- Supports the rear of the ankle drive in a robot with a single leg; the front of the drive has its own stand.
- Datum: the drive's axis, which lies level, and its output face.
- The motor housing is 92 mm in diameter and already in place; this part goes over it from the rear. Its cable leaves downward between 105 and 113 mm from the output face.
- The front stand ends at 37 mm.
- The steel deck lies 86 mm below the axis. It has two 9 mm holes, 40 mm either side of the axis and 84.75 mm from the output face.
- The leg's covers swing round the drive: stay within a radius of 76 mm above the axis, and within 60 mm to either side below it.
- Load: about 1.8 kN across the axis, in any direction, when the robot holds a weight out to one side.
- Quantity: 100 a year.

The housing needs a stiff saddle that doesn't pull it out of line with the front stand. A closed ring on a solid foot, shimmed to height, does that; it is milled from 6061-T6 plate 16 mm thick. The bore is 92.04 mm: 0.04 of play lets the ring slide over the housing, and the screws aren't tightened until it has found its place. The deck's 9 mm holes free it sideways, but in height it has only 0.02 up or down, and a milled height of 86 mm can easily be 0.1 out. On a foot of the full 86 mm the screws could therefore pull the housing out of line. So the foot ends 85.5 mm below the axis, and steel shims round each screw fill the gap of about 0.5 to the deck. A gap of 0.2 could vanish, as the front stand can be 0.1 out too and the deck isn't quite flat. The front stand is screwed down first. The loose ring then hangs on the housing, at the bottom of its play; shims 0.02 thicker than the gap under it, give or take 0.02, lift it to the middle before its screws are tightened.

Round the bore stands 8 mm of wall, which makes the ring 108 mm across. Two such sections of 8 x 16 carry 1.8 kN at 7 MPa of plain pull, but the ring also bends. A free ring pulled at single points, which is worse than this one on its foot, would see 0.318 × 1,800 × 50 = 28,600 N mm, or about 170 MPa in 8 x 16. 6061-T6 yields at 240 MPa, so stiffness decides here and not strength. The foot keeps the ring's full width.

A fore-and-aft load acts 86 mm above the deck and gives 1,800 × 0.086 = 155 N m. Over screws 80 mm apart that is about 1.9 kN each. They are M8, in threads 16 mm deep, two diameters in aluminium. The plate lies between 76.75 and 92.75 mm from the output face, clear of the cable's exit. The closed ring can't pass the cable itself, so it goes on before the cable is led out.

The model, in CadQuery:

```python
"""Ankle steady. Z runs along the drive's axis, rearward from its output face; X points down, to the deck."""

import cadquery as cq

ANKLE_Z = 376
PITCH = {8: 1.25}

SLIP = 0.04
CAN = 92  # motor housing: outside
SPAN = 113.5  # between the cheeks of a fork
DECK_Z = 280
DECK_T = 10
STAND_SCREWS = [(x, 28) for x in (-40, 40)]
LEG_IN = SPAN / 2
STAND_DROP = ANKLE_Z - DECK_Z - DECK_T
SHIM = 0.5  # room for shims between foot and deck, which set the ring's height to the housing

radius = 54
width = 16
m, depth = 8, 16  # threaded holes, drilled three pitches deeper
drop = STAND_DROP - SHIM
mid = STAND_SCREWS[0][1] + LEG_IN

part = (
    cq.Workplane("XY", origin=(0, 0, mid - width / 2))
    .moveTo(0, -radius)
    .lineTo(drop, -radius)
    .lineTo(drop, radius)
    .lineTo(0, radius)
    .threePointArc((-radius, 0), (0, -radius))
    .close()
    .moveTo(0, 0)
    .circle((CAN + SLIP) / 2)
    .extrude(width)
)

result = (
    part.copyWorkplane(cq.Workplane("YZ", origin=(drop, 0, LEG_IN)))
    .pushPoints(STAND_SCREWS)
    .cboreHole(m - PITCH[m], m, depth, depth + 3 * PITCH[m])
)
```
